A hand crank moves a heavy breaker in and out by means of this screw. All distances run along its axis from the front face of a 4 mm steel bearing plate with a 12 mm bore.

In front: the crank has a nominal 8 mm hexagon, 7.9 across flats and 12 long. It enters through a panel whose recessed face is 72 in front and has a 16.4 hole. A second plate, from 40 to 37 in front, has a 16.3 hole.

Behind: a thrust collar, 10 wide with a 12 bore, runs 0.2 behind the bearing plate and is held by a 4 mm pin through its middle. Then comes an M12 × 1.75 nut, which lies 22 to 38 behind and travels 36.6 further back.

Up to 8 N m of torque and 2.6 kN of thrust, either way. Greased, indoors. 20,000 a year.

I turn it in one piece from C45 bar, 148 long, since socket, thrust faces and thread must run true to each other.

The front is 16 thick, which passes both holes and leaves 3.4 mm of wall at the hexagon's corners. The socket is drilled 8.2 and 15 deep, then broached 12 deep, so the chips have room ahead of the broach. It ends flush with the recessed panel.

At the bearing plate the 16 steps down to a journal of 11.92. That shoulder takes the thrust to the rear: 2600 N on 88 mm² is 30 MPa. The pinned collar takes it the other way, with 0.3 mm of end play in all. The journal runs on at 11.92 as far as the thread: a plain 12 from 4.2 to 17 behind the datum would have no clearance in the 12 bores of plate and collar, though it must slide through the one and into the other. The thread, cut to 6g, is 11.97 at most and passes both.

The thread starts 17 behind the datum and the screw ends at 76, so the nut, whose far end reaches 74.6, never runs off. At the thread's root 8 N m gives 43 MPa of shear. A centre hole steadies the free end while the thread is cut. It is a 60° cone with a mouth of 4.25 and a 2 mm pilot, 5 deep in all, so the lathe centre bears on its flank and its tip, 3.7 deep, hangs free. In a plain 90° cone, 3 wide and 1.5 deep, it would stand on its tip and steady nothing.

The model, in OpenSCAD:

```openscad
// Racking screw. A socket for the crank, a thrust shoulder, a journal and an M12 thread. Z runs to the rear, and the bearing plate's front face is at Z = 40.

$fn = 96;

PLAY = 0.08;  // clearance of pins and journals
DOWEL_FIT = 0.02;  // a dowel's hole is reamed so much under
CRANK_KEY = 8;
SOCKET_DEPTH = 12;
SCREW_Y = [-32, 116];
BRACKET_Y = 40;
BRACKET_T = 4;
LOCK_Y = BRACKET_Y + BRACKET_T + 0.2;
THREAD_FROM = 57;  // the journal runs on to here, to slide through plate and collar

front = SCREW_Y[0];
back = SCREW_Y[1];
shoulder = BRACKET_Y - 0.1;
edge = 1.2;
eps = 0.01;

module hexagon(across_flats) {
    circle(d = across_flats / cos(30), $fn = 6);
}

// A turned piece along Z, with both ends chamfered.
module turned() {
    rotate_extrude()
        polygon([
            [0, front],
            [16 / 2 - edge, front],
            [16 / 2, front + edge],
            [16 / 2, shoulder],
            [(12 - PLAY) / 2, shoulder],
            [(12 - PLAY) / 2, THREAD_FROM],
            [12 / 2, THREAD_FROM],
            [12 / 2, back - edge],
            [12 / 2 - edge, back],
            [0, back]
        ]);
}

// For a 60° lathe centre, whose tip hangs free in the pilot.
module centre_hole() {
    pilot = 2;
    mouth = 4.25;
    depth = 5;
    rotate_extrude()
        polygon([
            [0, back - depth],
            [pilot / 2, back - depth],
            [pilot / 2, back - (mouth - pilot) / 2 / tan(30)],
            [mouth / 2, back],
            [mouth / 2, back + eps],
            [0, back + eps]
        ]);
}

difference() {
    turned();

    // socket for the crank
    translate([0, 0, front - eps]) {
        linear_extrude(SOCKET_DEPTH + eps)
            hexagon(CRANK_KEY);
        cylinder(h = SOCKET_DEPTH + 3 + eps, d = CRANK_KEY + 0.2);
    }

    // dowel hole
    translate([0, 0, LOCK_Y + 5])
        rotate([0, 90, 0])
            cylinder(h = 16, d = 4 - DOWEL_FIT, center = true);

    centre_hole();
}
```
